- Closes the open side of a small gear case and carries the second bearing of two shafts.
- Datum: middle of the gear head; a along the shafts, b to the back, c up.
- Case joint at a = 26, 80 mm square, sealed with a film of anaerobic flange sealant. M3 screws at (b, c) = (−25, ±34.5) and (34.5, ±25); 3 mm dowels standing 4.5 mm out at (25, 34.5) and (−34.5, −25).
- Machine face at a = 38: four M5 on a 94 mm circle, 68 mm guard recess 3 mm deep.
- Output shaft at (−15, 0): bearing 37 × 7 from a = 22, 0.1 mm play behind; seal 32 × 5. Load up to 1,250 N.
- Second shaft at (15, −12.24): bearing 17 × 6 from a = 23 to 29, pushed against this part.
- Inside the case: gears up to a = 21.5; open room between 3.2 mm walls and the blocks round bolts, screws and dowels. A 46.4 mm bore round the output shaft cuts into the front wall from the joint inward.
- The motor's flange, at c = −40, reaches under the cover to a = 36.
- Greasy inside, dusty outside; 4,000 a year.

The cover has to hold two bearings in line with those in the case, so two slip-fit dowel holes locate it and the screws only clamp. It is die-cast in A380, with the joint face and the seats machined.

The cover is 12 mm thick. The bearing bosses reach 4 mm past the joint into the case, which gives the seats their depth without a thicker cover. The small bearing's seat ends at a = 29 exactly, as that floor is the stop for the second shaft.

The underside is cast 0.4 mm back. If it stood level with the case it could touch the motor's flange and keep the joint from closing. Screw heads sit in counterbores 4 mm deep, below the machine face. A 0.4 mm chamfer marks the seam.

The model, in build123d:

```python
"""Side cover. The brief's a is z here, its b is x and its c is y; the origin is the same."""

import functools
import math
from build123d import *

FLANGE = 80
OUTPUT_Y = -15
MOTOR_Y = 7
HYPOID_OFFSET = 8
MODULE = 0.8
PINION_TEETH, WHEEL_TEETH = 27, 54
CENTRES = MODULE * (PINION_TEETH + WHEEL_TEETH) / 2
MIDDLE_Y = MOTOR_Y + HYPOID_OFFSET
MIDDLE_DROP = math.sqrt(CENTRES**2 - (MIDDLE_Y - OUTPUT_Y) ** 2)
OUTPUT_AT, MIDDLE_AT = (OUTPUT_Y, 0), (MIDDLE_Y, -MIDDLE_DROP)
OUTPUT_BEARING = (25, 37, 7)  # 6805
MIDDLE_BEARING = (6, 17, 6)  # 606
OUTPUT_SEAL = (22, 32, 5)  # DIN 3760 A; the shaft is thinner under the seal than under the bearing
MIDDLE_WAVE_ROOM = 1
END_PLAY = 0.1  # behind each output bearing
SLIP = 0.03  # the dowel holes are so much wider than the dowels
LEAD_IN = 0.5
STOCK = 0.5  # on die-cast faces that are machined
HALF_WIDTH = 38
CORNER_RADIUS = 5
EDGE_RADIUS = 1
JOINT_FACE, SEAM = 26, 0.4  # case and cover meet metal to metal; the cover's edge is chamfered
COVER_RELIEF = 0.4  # the cover's cast underside stands clear of the motor's flange, which reaches under it
BOSS_DRAFT = 3
COVER_DRAFT = 1.5
WALL, ROOT_RADIUS = 3.2, 0.6
ROOM_END = 32  # the inside of both end walls
RECESS_DIAMETER, RECESS_DEPTH, RECESS_DRAFT = 68, 3, 6
RECESS_FLOOR = HALF_WIDTH - RECESS_DEPTH
LUG_RADIUS, LUG_PROUD = 2.5, 1
BOLT_CIRCLE, BOLT_HOLE, BOLT_BOSS = 94, 5.5, 5.9  # M5 flange holes
BOLT_SPOTS = [(a * BOLT_CIRCLE / 8**0.5, b * BOLT_CIRCLE / 8**0.5) for b in (1, -1) for a in (-1, 1)]
SCREW_OUT, SCREW_ALONG = 34.5, 25
SCREW_BOSS = 3  # the radius round the cover screws and dowels
COVER_SCREW_SPOTS = [(x, side * y) for x, y in ((-SCREW_ALONG, SCREW_OUT), (SCREW_OUT, SCREW_ALONG)) for side in (1, -1)]
DOWEL_SPOTS = [(SCREW_ALONG, SCREW_OUT), (-SCREW_OUT, -SCREW_ALONG)]
DOWEL = 3
DOWEL_DEPTH = 5.5
M3_CLEAR = 3.4
COUNTERBORE, COUNTERBORE_DEPTH = 6, 4
OUTPUT_BEARING_AT, MIDDLE_BEARING_AT = 22, 23  # their inner faces, from the head's middle
OUTPUT_SEAT_END = OUTPUT_BEARING_AT + OUTPUT_BEARING[2] + END_PLAY
PINION_SHAFT_END = MIDDLE_BEARING_AT + MIDDLE_BEARING[2]
MIDDLE_SEAT_END = {1: PINION_SHAFT_END, -1: PINION_SHAFT_END + MIDDLE_WAVE_ROOM}
SEAL_FLOOR = RECESS_FLOOR - OUTPUT_SEAL[2]
OUTPUT_SHOULDER = 30.5
OUTPUT_BOSS, MIDDLE_BOSS, BOSS_WEB, WALL_WEB, RIB = 42, 23, 12, 22, 3
MIDDLE_RELIEF, MIDDLE_RELIEF_DEPTH = 12, 1.5


def slope(angle, length):
    return length * math.tan(math.radians(angle))


def turned(profile):
    """A ring or shaft from its half section: (diameter, z) all round."""
    with BuildPart() as part:
        with BuildSketch(Plane.XZ):
            Polygon(*[(d / 2, z) for d, z in profile], align=None)
        revolve(axis=Axis.Z)
    return part.part


def cone(at, diameter, start, end, draft):
    """A drafted boss or core pin: `diameter` at `start`, smaller toward `end`."""
    tip = diameter - 2 * slope(draft, abs(end - start))
    return Pos(*at) * turned([(0, start), (diameter, start), (tip, end), (0, end)])


def seat(at, diameter, mouth, floor, lead=LEAD_IN):
    """A bore from `mouth` to `floor` with its lead-in."""
    way = math.copysign(1, floor - mouth)
    wide = diameter + 2 * lead
    return Pos(*at) * turned([(0, mouth - way * STOCK), (wide, mouth - way * STOCK), (wide, mouth), (diameter, mouth + way * lead), (diameter, floor), (0, floor)])


def bore(at, diameter, start, end):
    return Pos(*at, min(start, end)) * Solid.make_cylinder(diameter / 2, abs(end - start))


def sharp_corners(sketch):
    """The vertices at which a sketch's edges do not run on smoothly."""
    ends = [(edge @ end, edge % end) for edge in sketch.edges() for end in (0, 1)]

    def kinked(vertex):
        a, b = (tangent for point, tangent in ends if (point - Vector(vertex)).length < 1e-5)
        return abs(a.dot(b)) < 0.999

    return sketch.vertices().filter_by(kinked)


def drafted(outline, start, end, draft, radius=0):
    """A solid from outline(inset): inset 0 at `start`, drawn in by the draft toward `end`, whose edge has the radius."""
    faces = [Pos(0, 0, z) * outline(inset).face() for z, inset in ((start, 0), (end, slope(draft, abs(end - start))))]
    solid = Solid.make_loft([f.outer_wire() for f in faces], ruled=True)
    return solid.fillet(radius, solid.edges().filter_by_position(Axis.Z, end - 0.01, end + 0.01)) if radius else solid


def cover_outline(inset):
    with BuildSketch() as sketch:
        with Locations((0, COVER_RELIEF / 2)):
            RectangleRounded(FLANGE - 2 * inset, FLANGE - COVER_RELIEF - 2 * inset, CORNER_RADIUS)
    return sketch.sketch


def room_outline(inset, boss=SCREW_BOSS):
    """The inside of the walls, round the corner blocks that carry bolts, screws and dowels."""
    with BuildSketch() as sketch:
        Rectangle(FLANGE - 2 * (WALL + inset), FLANGE - 2 * (WALL + inset))
        for x, y in COVER_SCREW_SPOTS + DOWEL_SPOTS:
            way = (math.copysign(WALL, x), 0) if abs(x) > abs(y) else (0, math.copysign(WALL, y))
            with Locations((x + way[0], y + way[1])):
                SlotCenterToCenter(2 * WALL, 2 * (boss + inset), rotation=0 if way[0] else 90, mode=Mode.SUBTRACT)
        for x, y in BOLT_SPOTS:
            with Locations((x + math.copysign(WALL, x), y + math.copysign(WALL, y))):
                RectangleRounded(2 * (BOLT_BOSS + WALL + inset), 2 * (BOLT_BOSS + WALL + inset), BOLT_BOSS + inset, mode=Mode.SUBTRACT)
        fillet(sharp_corners(sketch), 0.8)
    return sketch.sketch


def recess_outline(inset):
    """The round recess of a flange, with four lugs for a clip-on guard."""
    with BuildSketch() as sketch:
        Circle(RECESS_DIAMETER / 2 - inset)
        with PolarLocations(RECESS_DIAMETER / 2 + LUG_RADIUS - LUG_PROUD, 4, 45):
            Circle(LUG_RADIUS + inset, mode=Mode.SUBTRACT)
    return sketch.sketch


def boss_outline(inset):
    """Both bearing bosses and the web between them."""
    with BuildSketch() as sketch:
        with Locations(OUTPUT_AT):
            Circle(OUTPUT_BOSS / 2 - inset)
            with Locations(Rot(0, 0, -math.degrees(math.asin(MIDDLE_DROP / CENTRES)))):
                Rectangle(CENTRES, BOSS_WEB - 2 * inset, align=(Align.MIN, Align.CENTER))
        with Locations(MIDDLE_AT):
            Circle(MIDDLE_BOSS / 2 - inset)
    return sketch.sketch


def bearing_bosses(side):
    """The bosses on the end wall at +z (side 1) or -z, with ribs to the side walls and a web to the one beside the output."""
    flare = slope(BOSS_DRAFT, ROOM_END + 1 - OUTPUT_BEARING_AT)
    reach, rib_top, web_top = FLANGE / 2 - WALL / 2, JOINT_FACE + 1, JOINT_FACE - STOCK if side > 0 else OUTPUT_BEARING_AT + 0.5
    with BuildPart() as bosses:
        add(drafted(lambda inset: boss_outline(inset - flare), side * (ROOM_END + 1), side * OUTPUT_BEARING_AT, BOSS_DRAFT))
        ribs = [(OUTPUT_AT, 90, reach, RIB, rib_top), (OUTPUT_AT, -90, reach, RIB, rib_top), (OUTPUT_AT, 180, reach + OUTPUT_Y, WALL_WEB, web_top),
                (MIDDLE_AT, 90, reach + MIDDLE_DROP, RIB, rib_top), (MIDDLE_AT, -90, reach - MIDDLE_DROP, RIB, rib_top), (MIDDLE_AT, 0, reach - MIDDLE_Y, RIB, rib_top)]
        for at, angle, length, width, top in ribs:
            with BuildSketch(Plane.XY.offset(side * (ROOM_END + 1))):
                with Locations(Location(at, angle)):
                    Rectangle(length, width + 0.6, align=(Align.MIN, Align.CENTER))
            with BuildSketch(Plane.XY.offset(side * top)):
                with Locations(Location(at, angle)):
                    Rectangle(length, width, align=(Align.MIN, Align.CENTER))
            loft(ruled=True)
    return bosses.part


def cored_bores(side):
    """What the die's pins leave open of the bearing and seal seats."""
    tip, floor = side * OUTPUT_BEARING_AT, MIDDLE_SEAT_END[side]
    return [cone(OUTPUT_AT, OUTPUT_BEARING[1] - STOCK, tip, side * (OUTPUT_SEAT_END - STOCK), BOSS_DRAFT),
            cone(OUTPUT_AT, OUTPUT_SHOULDER - STOCK, tip, side * (SEAL_FLOOR + 1), BOSS_DRAFT),
            cone(OUTPUT_AT, OUTPUT_SEAL[1] - STOCK, side * RECESS_FLOOR, side * (SEAL_FLOOR + STOCK), BOSS_DRAFT),
            cone(MIDDLE_AT, MIDDLE_BEARING[1] - STOCK, tip, side * (floor - STOCK), BOSS_DRAFT),
            cone(MIDDLE_AT, MIDDLE_RELIEF, side * (floor - 1), side * (floor + MIDDLE_RELIEF_DEPTH), 10)]


def machined_bores(side):
    """Bearing seats (H7) and the seal seat (H8) of one end wall."""
    mouth = side * OUTPUT_BEARING_AT
    return [seat(OUTPUT_AT, OUTPUT_BEARING[1], mouth, side * OUTPUT_SEAT_END),
            bore(OUTPUT_AT, OUTPUT_SHOULDER, mouth, side * RECESS_FLOOR),
            seat(OUTPUT_AT, OUTPUT_SEAL[1], side * RECESS_FLOOR, side * SEAL_FLOOR),
            seat(MIDDLE_AT, MIDDLE_BEARING[1], mouth, side * MIDDLE_SEAT_END[side])]


@functools.cache
def cover_casting():
    bottom = JOINT_FACE - STOCK
    with BuildPart() as cover:
        add(drafted(cover_outline, bottom, HALF_WIDTH, COVER_DRAFT))
        fillet(cover.edges().group_by(Axis.Z)[-1], EDGE_RADIUS)
        add(drafted(room_outline, bottom, ROOM_END, BOSS_DRAFT + 1, ROOT_RADIUS), mode=Mode.SUBTRACT)
        add(bearing_bosses(1))
        add(drafted(recess_outline, HALF_WIDTH, RECESS_FLOOR, RECESS_DRAFT), mode=Mode.SUBTRACT)
        add(cored_bores(1), mode=Mode.SUBTRACT)
        add([cone(at, BOLT_HOLE - STOCK, bottom, HALF_WIDTH, BOSS_DRAFT) for at in BOLT_SPOTS], mode=Mode.SUBTRACT)
    return cover.part


with BuildPart() as cover:
    add(cover_casting())
    with BuildSketch(Plane.XY.offset(JOINT_FACE)):  # the joint face
        Rectangle(FLANGE + 2, FLANGE + 2)
        add(boss_outline(-1), mode=Mode.SUBTRACT)
    extrude(amount=-2 * STOCK, mode=Mode.SUBTRACT)
    joint_face = cover.faces().filter_by_position(Axis.Z, JOINT_FACE - 0.01, JOINT_FACE + 0.01).sort_by(SortBy.AREA)[-1]
    chamfer(joint_face.outer_wire().edges(), SEAM)
    add(machined_bores(1), mode=Mode.SUBTRACT)
    add([bore(at, BOLT_HOLE, JOINT_FACE, HALF_WIDTH) for at in BOLT_SPOTS], mode=Mode.SUBTRACT)
    add([bore(at, M3_CLEAR, JOINT_FACE, HALF_WIDTH) for at in COVER_SCREW_SPOTS], mode=Mode.SUBTRACT)
    add([bore(at, COUNTERBORE, HALF_WIDTH - COUNTERBORE_DEPTH, HALF_WIDTH) for at in COVER_SCREW_SPOTS], mode=Mode.SUBTRACT)
    add([bore(at, DOWEL + SLIP, JOINT_FACE, JOINT_FACE + DOWEL_DEPTH) for at in DOWEL_SPOTS], mode=Mode.SUBTRACT)

result = cover.part
```
